A 6.7 kg battery drops between two rails of an outdoor drone and hangs on one guide at each side; please design that guide. Take the rail's face as datum: it has two M4 threaded holes, one 55 mm above the other, and the battery's flank stands 3 mm off it, with an upright groove 44.8 mm wide and 5.5 mm deep that is open at the bottom and ends 37 mm above the midpoint of the holes, where the battery comes to rest. At full thrust with an empty tank the battery presses down with 256 N, half on each guide, and it is changed many times a day in rain and dust; we need 32,000 guides a year.

The guide must lead the battery in, locate it sideways and carry 128 N on its top edge. Glass-filled nylon slides on the battery's case without wearing sharp, and one injection-moulded piece does all three jobs.

It stands 8 mm off the rail. The groove's bottom is 8.5 mm off, which leaves 0.5 mm. It is 44 mm wide at the rail and a little less farther out, which gives about 0.5 mm of play on each side. Over the last 16 mm the top narrows to 32 mm, so the groove finds it even when the battery is lowered askew along the rail. Across the rails, a battery more than 0.5 mm off centre would land on a square front edge. So the top's front edge has a 2 mm bevel at 45 degrees, which runs out over the rounded corners and catches a battery up to 2.5 mm off.

The battery rests on about 25 mm of straight top edge, 3 mm deep from its flank to the bevel: 128 / 75 = 1.7 MPa on average. The draft lowers that edge by 0.05 mm toward the front, so the load gathers at the battery's flank; even on a strip 0.3 mm deep it is 128 / 7.5 = 17 MPa, against the roughly 100 MPa that damp glass-filled nylon bears. The bevel takes only the outer 2 mm, which carry little.

The front is hollowed to leave a 3 mm floor and a rim of about 3 mm, so the walls cool evenly. Only at the top does the bevel thin the rim, to 0.8 mm at its front. The M4 button heads, 2.2 mm high, lie in that hollow, clear of the battery. The outside and the hollow both draft toward the open front, so the mould needs no slides.

CAD program (build123d, mm):

```python
"""Battery guide, drawn on its back: z = 0 lies on the rail's face, y points up, and the origin is midway between the screws."""

import math
from build123d import *

SIDES = (1, -1)
DRAFT = 1.0
CLEAR = {3: 3.4, 4: 4.5, 5: 5.5, 6: 6.6, 8: 8.4}
FRAME_HALF = 32
RAIL_FLANGE = 9
RAIL_LINE = FRAME_HALF - RAIL_FLANGE / 2
GUIDE = (44, 74)
BEVEL = 2  # on the top's front edge
CUT = Mode.SUBTRACT


def tan(degrees):
    return math.tan(math.radians(degrees))


def mirrored(half):
    """The corners of an outline that is symmetric about its second axis."""
    return [*half, *((-u, *rest) for u, *rest in reversed(half) if u)]


def outline(corners, inset=0):
    """A face inside the corners (u, v) or (u, v, radius), with its rim moved in by inset."""
    spots = [Vector(*c[:2]) for c in corners]
    inset *= math.copysign(1, sum(a.cross(b).Z for a, b in zip(spots, spots[1:] + spots[:1])))
    bends = []
    for k, corner in enumerate(corners):
        come, go = (spots[k] - spots[k - 1]).normalized(), (spots[(k + 1) % len(spots)] - spots[k]).normalized()
        turn = math.atan2(come.cross(go).Z, come.dot(go))
        left = Vector(0, 0, 1).cross(come + go).normalized()
        tip = spots[k] + left * (inset / math.cos(turn / 2))
        radius = max(corner[2] - math.copysign(1, turn) * inset, 0.3) if any(corner[2:]) else 0
        reach = radius * abs(math.tan(turn / 2))
        bends.append((tip - come * reach, tip + left * math.copysign(radius / math.cos(turn / 2) - radius, turn), tip + go * reach))
    edges = []
    for bend, after in zip(bends, bends[1:] + bends[:1]):
        if (bend[2] - bend[0]).length > 1e-6:
            edges.append(Edge.make_three_point_arc(*bend))
        if (after[0] - bend[2]).length > 1e-6:
            edges.append(Edge.make_line(bend[2], after[0]))
    return Face(Wire(edges))


def pad(corners, start, end, draft=0, at=Plane.XY, inset=0, mode=Mode.ADD):
    """Extrudes an outline from start to end along the plane's normal; with draft it narrows on the way."""
    first = at.offset(start) * outline(corners, inset)
    if draft:
        return loft([first, at.offset(end) * outline(corners, inset + abs(end - start) * tan(draft))], ruled=True, mode=mode)
    return extrude(first, end - start, at.z_dir, mode=mode)


def post(d, start, end, draft=0, spots=((0, 0),), at=Plane.XY, mode=Mode.ADD):
    """Round bosses or holes, d across at start."""
    side = [(0, start), (d / 2, start), (d / 2 - abs(end - start) * tan(draft), end), (0, end)]
    one = Solid.revolve(Plane.XZ * outline(side), 360, Axis.Z)
    add([at.location * Pos(*spot) * one for spot in spots], mode=mode)


# runs in the battery's groove, which hangs on its top
width, height = GUIDE
plan = mirrored([(width / 2, -height / 2, 5), (width / 2, height / 2 - 16, 8), (width / 2 - 6, height / 2, 5)])
with BuildPart() as guide:
    pad(plan, 0, 8, DRAFT)
    # the bevel leads in a battery that is off centre across the rails
    split(bisect_by=Plane((0, height / 2 - 8 * tan(DRAFT), 8 - BEVEL), z_dir=(0, 1, 1)), keep=Keep.BOTTOM)
    pad(plan, 3, 8, -DRAFT, inset=3, mode=CUT)
    post(CLEAR[4], 0, 3, 0, [(0, b * RAIL_LINE) for b in SIDES], mode=CUT)

result = guide.part
```
